- Closes the front of a peristaltic pump head, so that users can see the rotor but not touch it. It must come off without tools for each tube change.
- Datum: the pump axis on the head's front rim; angles anticlockwise from the right, seen from the front.
- Rim: 80 mm inside, 98.5 mm outside.
- On a 45.5 mm radius: M4 thumbscrews with 7.5 mm collars at 106 and 196 degrees, and a fixed stud at 330 degrees. The stud's shoulder is 5.5 mm across and 2.6 mm high, under an 8.5 mm head.
- A turning screw head ends 1.2 mm behind the rim's plane.
- Splashes of water and dilute cleaner, careless handling.
- 300 a year.

Clear and hard to crack means polycarbonate. I mill the disc from 2 mm sheet with its film on, because a laser browns the edge of this plastic. It is as wide as the rim, 98.5 mm, so nothing overhangs.

All three fixings sit in notches open to the edge. The one for the stud is 5.8 mm wide: the cover slides in under the head, with 0.6 mm to spare in height. The two for the thumbscrews are 4.5 mm wide, and the 7.5 mm collars clamp over them. To open it, take out both thumbscrews, slide the cover away from the stud and lift it off.

Thickness is a compromise. Over the 80 mm opening the sheet gives about 0.044 mm per newton at its centre, so a push of 27 N brings it on to the turning screw head. It would rub there, not break.

The part in build123d (millimetres):

```python
"""Cover."""

import math
from build123d import *

COVER_T = 2


def polar(radius, degrees, centre=(0, 0)):
    return (centre[0] + radius * math.cos(math.radians(degrees)), centre[1] + radius * math.sin(math.radians(degrees)))


DRUM_D = 98.5
RIM_R = 45.5
THUMB_ANGLES = (106, 196)
STUD_ANGLE = 330  # a headed stud holds the cover's far side
COVER_NOTCHES = [(THUMB_ANGLES[0], 4.5), (THUMB_ANGLES[1], 4.5), (STUD_ANGLE, 5.8)]  # angle, width

with BuildPart() as cover:
    with BuildSketch():
        Circle(DRUM_D / 2)
        for angle, width in COVER_NOTCHES:
            SlotCenterPoint(polar(DRUM_D / 2, angle), polar(RIM_R, angle), width, mode=Mode.SUBTRACT)
    extrude(amount=COVER_T)

result = cover.part
```
